A bolted joint in a robot arm crushes its tube when tightened. Please stop that.

The tube is square aluminium, 35 mm outside with 2 mm walls, and sits inside a larger tube, with a gap of 0.5 mm on each side that is filled with epoxy. An M5 bolt passes through both at right angles to two walls, and its nut pulls with up to 7 kN. Your part goes inside the smaller tube, round the bolt, before the two tubes are joined. It must slip in from the tube's end without forcing the walls apart. Stock tube varies by a few tenths, so expect to fit each piece to its tube. The joint is dry inside. Four pieces a year.

The bolt needs solid metal between the walls. A plain sleeve does it: 5.5 mm bore, 10 mm outside, turned from 6061-T6 bar, the same metal family as the tube, so there is no corrosion pair. The epoxy passes the pull from the larger tube's walls to the smaller's, so it must be hard before the nut is fully tightened; over an empty gap the larger tube's walls would still bend.

The outside follows from the load. The ring has π / 4 × (10² - 5.5²) = 55 mm², so 7 kN presses it with 128 MPa, about half of what the alloy bears. An 8 mm sleeve would have 27 mm² and see 264 MPa, close to yield.

Length matters most. The tube is nominally 31 mm inside, and the sleeve is 30.96. With 0.04 mm of play it slips in, yet the walls touch it before they bend noticeably. Because stock varies, each one is faced to its measured tube. The ends stay square, without chamfers, to keep their full bearing area.

CAD program (CadQuery, mm):

```python
"""Upper spacer."""

import cadquery as cq

UPPER_TUBE = (35, 2, 230, 504)
CLEARANCE = {3: 3.4, 4: 4.5, 5: 5.5, 6: 6.6, 8: 9}  # ISO 273


def tube_spacer(tube):
    """Stands inside a tube round a bolt, which then clamps solid metal; it is faced to the measured tube."""
    height = tube[0] - 2 * tube[1] - 0.04
    return cq.Workplane("XY").circle(10 / 2).circle(CLEARANCE[5] / 2).extrude(height)


result = tube_spacer(UPPER_TUBE)
```
